Behind each end wall of a drone dock's plastic cover lining, something must prop the end of an aluminium roof bar and take M3 screws that come through the wall from the other side. Measured from the seam between the covers and down from the bar's underside, the bar lies 4 to 34 mm from the seam and brings 42 N of snow load; the screws stand at (17, 32), (130, 119), (22.7, 91) and (59.1, 122.3), the last two holding a plastic slider that propeller blades brush lightly. The room behind the wall is 26 mm deep at the bar, begins 3.5 mm from the seam, ends 141 mm down, and is cut off by a slope from (6, 84.8) to (62, 133). Both limits hold at the wall: for each millimetre behind it, the room's floor rises by 2.5 mm and the slope by 0.5 mm. It is dry but unheated; 12,000 are needed a year, half for left-hand ends and half for right-hand ones.

The load is small and lies in one plane, so a flat plate does the job: 2 mm 5052 sheet, laser-cut. The lining is too thin to hold threads, but this sheet takes self-clinching M3 nuts in 4.2 mm holes.

The top edge runs from 6 to 34 mm from the seam and ends 0.1 mm under the bar, so the bar settles on it as soon as snow presses. Over 28 × 2 mm, 42 N is below 1 MPa; the nuts set the thickness, not the load.

The lower edge follows the slope at 1.2 mm by the wall and 0.4 mm at the plate's back. At 1 mm by the wall, only 0.2 mm would be left at the back, and the screws' play in the wall's 3.4 mm holes can use that up. The centres of the slider's two holes keep 4.9 mm from this edge, and all others more; an M3 nut needs 4.8 mm, so that pressing it doesn't bulge the edge. The upper corner away from the seam is cut off, as neither bar nor screw needs it. A flat blank has no hand: the nuts go in from one face or the other, and one outline serves both ends.

The part in build123d (millimetres):

```python
"""Cheek plate. Lies behind the liner's end wall: it props the roof bar and holds the sweeper's nuts.
x runs from the seam, y upward from the liner's ceiling, which lies 2.5 mm below the bar's underside."""

from build123d import *

BOTH = (1, -1)
CLINCH_HOLE = {3: 4.2, 4: 5.4, 5: 6.4, 6: 8.7}  # for self-clinching nuts, by their thread
PAD_TOP = 307
TENT_TOP = 362
TENT_HALF = 64
INNER_T = 2
INNER_TOP = 452
LINER_T = 2.5
LINER_X = 259
CEILING = INNER_TOP - LINER_T
LINER_LEAN, CHEEK_SCREWS = 0.008, [(17, 420), (130, 333)]
SWEEPER_GAP = 1
SWEEPER_Y = 32.4
SWEEPER_SCREWS = [(s * 24, 13) for s in BOTH]
HIGH = (Align.CENTER, Align.CENTER, Align.MAX)
CUT = Mode.SUBTRACT
Z = Vector(0, 0, 1)


def facing(point, way=Z):
    """A place on a face whose outward normal is way."""
    return Plane(point, z_dir=way).location


def level(points, z, way=Z):
    return [facing((x, y, z), way) for x, y in points]


def holes(places, d, depth):
    with Locations(*places):
        Cylinder(d / 2, depth, align=HIGH, mode=CUT)


def prism(plane, points, start, end, radius=0):
    """The outline on the plane, drawn from start to end along its normal."""
    face = Face(Wire.make_polygon([(u, v, 0) for u, v in points]))
    if radius:
        face = face.fillet_2d(radius, face.vertices())
    return Solid.extrude(plane.offset(start) * face, plane.z_dir * (end - start))


TENT_FACE = tuple(Vector(0, TENT_TOP - PAD_TOP, TENT_HALF).normalized())


def on_cheek(side, y, z, up=Z):
    """A plane on the liner's end wall; its normal points into the wall."""
    normal = Vector(side, LINER_LEAN, LINER_LEAN)
    return Plane((side * (LINER_X - LINER_LEAN * (y + z - CEILING)), y, z), x_dir=Vector(up).cross(normal), z_dir=normal)


SWEEPER_Z = TENT_TOP + (SWEEPER_GAP - SWEEPER_Y * TENT_FACE[1]) / TENT_FACE[2]
SWEEPERS = {s: on_cheek(s, SWEEPER_Y, SWEEPER_Z, TENT_FACE).location for s in BOTH}
CHEEKS = {s: on_cheek(s, 0, CEILING) for s in BOTH}
SWEEPER_HOLES = {s: [SWEEPERS[s] * p for p in level(SWEEPER_SCREWS, 0, -Z)] for s in BOTH}
CHEEK_HOLES = {s: [on_cheek(s, y, z).location * facing((0, 0, 0), -Z) for y, z in CHEEK_SCREWS] for s in BOTH}

spots = [CHEEKS[1].to_local_coords(p.position) for p in SWEEPER_HOLES[1] + CHEEK_HOLES[1]]
# The first edge keeps 0.4 from the room's slope at the plate's back, and 4.9 from the centres of the sweeper's holes
outline = [(6, 368.8), (62.3, 320.5), (140, 320.5), (140, 345), (34, INNER_TOP - 0.1), (6, INNER_TOP - 0.1)]
with BuildPart() as plate:
    add(prism(Plane.XY, [(y, z - CEILING) for y, z in outline], 0, INNER_T, 2))
    holes(level([(p.X, p.Y) for p in spots], INNER_T), CLINCH_HOLE[3], INNER_T)

result = plate.part
```
